Please design the middle-phase conductor between a thyristor switch and the line inductor below it. The switch's phases are 110 mm apart and the inductor's coils 230 mm, so the two ends don't line up.

From the module's middle terminal, seen from the front:

- lower terminal 45 mm down; both are 26 mm square with M10 threads, and must be joined
- inductor lead 475 mm down and 120 mm to the left, 60 mm wide, for an M12 bolt 35 mm from its left edge; it lies on the conductor's front and its end is 20 mm above the bolt

The terminals and the back of the conductor's lower end share one plane. A live bar ends 29 mm above the middle terminal. Another live bar's edge stands 50 mm left of the lead's bolt.

Current is 903 A, with 80 kA peak in a fault. Indoors, 0 to 40 °C, 100 a year.

The ends are 120 mm out of line but in one plane. Bending a 60 x 10 mm bar edgewise by that much is hard, and two bars would add a joint. I cut the shape from 10 mm copper plate and tin it.

It runs straight down from the terminals, crosses at 45 degrees and ends straight. The corners are mitred so that the width stays 60 mm all along. The smallest section is then at the 13.5 mm hole: 465 mm², or 1.9 A/mm² at 903 A.

The crank ends about 18 mm above the lead's lap, so the lead lies on a straight, full-width end, and overhangs its left edge by 5 mm. That end also keeps 20 mm from the live bar on its left.

At the top, two 11 mm holes 45 mm apart join the thyristor's terminals. The bar stops 16 mm past the upper one, which leaves 13 mm of air to the bar above.

The model, in FreeCAD:

```python
"""Line feed bar L2."""

import math
import FreeCAD as App
import Part
from FreeCAD import Vector

CLEAR = {4: 4.5, 5: 5.5, 6: 6.6, 8: 9, 10: 11, 12: 13.5, 16: 17.5, 24: 26}  # ISO 273 medium holes
BAR_W = 60
BAR_T = 10
BAR_END = 20
THYRISTOR_PITCH = 45
SHORT_END = 16  # of a bar on a thyristor: 13 of air to the next one
INPUT_Y = 630
STATIC_Z = 1195
LINE_Y = 470
LEAD_SIDE = 40
LEAD_Z = 720


def holes(points, d, z0, z1):
    return [Part.makeCylinder(d / 2, z1 - z0, Vector(x, y, z0)) for x, y in points]


def prism(points, z0, z1):
    corners = [Vector(x, y, z0) for x, y in points]
    outline = Part.makePolygon(corners + corners[:1])
    return Part.Face(outline).extrude(Vector(0, 0, z1 - z0))


def line_feed_bar():
    """From the static switch to the line inductor, cranked at 45 degrees to the pitch of the limbs.
    Seen from the front, x runs down from the module's middle terminal and y to the right; the back lies on z = 0."""
    side, length, half = LINE_Y + LEAD_SIDE - INPUT_Y, STATIC_Z - LEAD_Z, BAR_W / 2
    knee, mitre = length - 50, half * math.tan(math.radians(22.5))
    bar = prism([(-SHORT_END, -half), (knee + side - mitre, -half), (knee - mitre, side - half), (length + BAR_END, side - half),
                 (length + BAR_END, side + half), (knee + mitre, side + half), (knee + side + mitre, half), (-SHORT_END, half)], 0, BAR_T)
    return bar.cut(holes([(0, 0), (THYRISTOR_PITCH, 0)], CLEAR[10], 0, BAR_T)
                   + holes([(length, side)], CLEAR[12], 0, BAR_T))


result = line_feed_bar()
Part.show(result)
```
